Inside a ball valve, soft PTFE is pressed at about 9.4 MPa round a 9 mm ball and would creep out through the two 4.75 mm gas ports in the wall of its 14 mm barrel; this piece, one at each port, has to stop it while leaving the port fully open. The port's axis crosses the barrel's axis at the ball's centre, the ball turns and must not be touched, and the PTFE, 11 mm tall and centred on the port, will be recessed to suit the piece and hold it in place as the whole packet is pushed down the barrel. It works in nitrogen, argon, dry air or oxygen at up to 34.5 bar, from -40 to 70 °C, and 6,000 are used each year.

A stiff ring between the PTFE and the port closes the way out. It is turned from 316, which suits oxygen, then passivated and degreased.

The bore is 4.75 mm, the same as the port, so it neither narrows the passage nor leaves a ledge for PTFE to flow over. At 7 mm outside, it covers 1.1 mm of barrel wall all round the port.

The face toward the ball is flat and stands 4.9 mm from the barrel's axis, which is 0.4 mm outside the ball. The back is milled to a radius of 6.95 mm, to follow the barrel's 7 mm. A flat back would touch only along its edges and leave room behind it for the PTFE to creep into. With the curve the ring is 2.05 mm thick on its centre line and 1.1 mm at its sides, and the 0.05 mm of play lets the packet slide down the bore.

The model, in OpenSCAD:

```openscad
// Side ring.

$fn = 96;

INLET_D = 4.75;
GLAND_D = 13.9;
SIDE_D = 7;  // the ring fills its pocket in the PTFE out to the barrel's bore, and the PTFE grips it
SIDE_AT = 4.9;
SIDE_T = GLAND_D / 2 - SIDE_AT;
eps = 0.01;

// A cylinder about Z, from z0 up to z1.
module rod(d, z0, z1) {
    translate([0, 0, z0])
        cylinder(d = d, h = z1 - z0);
}

// z = 0 faces the ball; its back is curved to the barrel's bore.
module side_disc() {
    intersection() {
        rod(SIDE_D, 0, SIDE_T + 1);
        translate([0, 0, -SIDE_AT])
            rotate([0, 90, 0])
                cylinder(r = SIDE_AT + SIDE_T, h = 2 * SIDE_D, center = true);
    }
}

module side_ring() {
    difference() {
        side_disc();
        rod(INLET_D, -eps, SIDE_T + eps);
    }
}

side_ring();
```
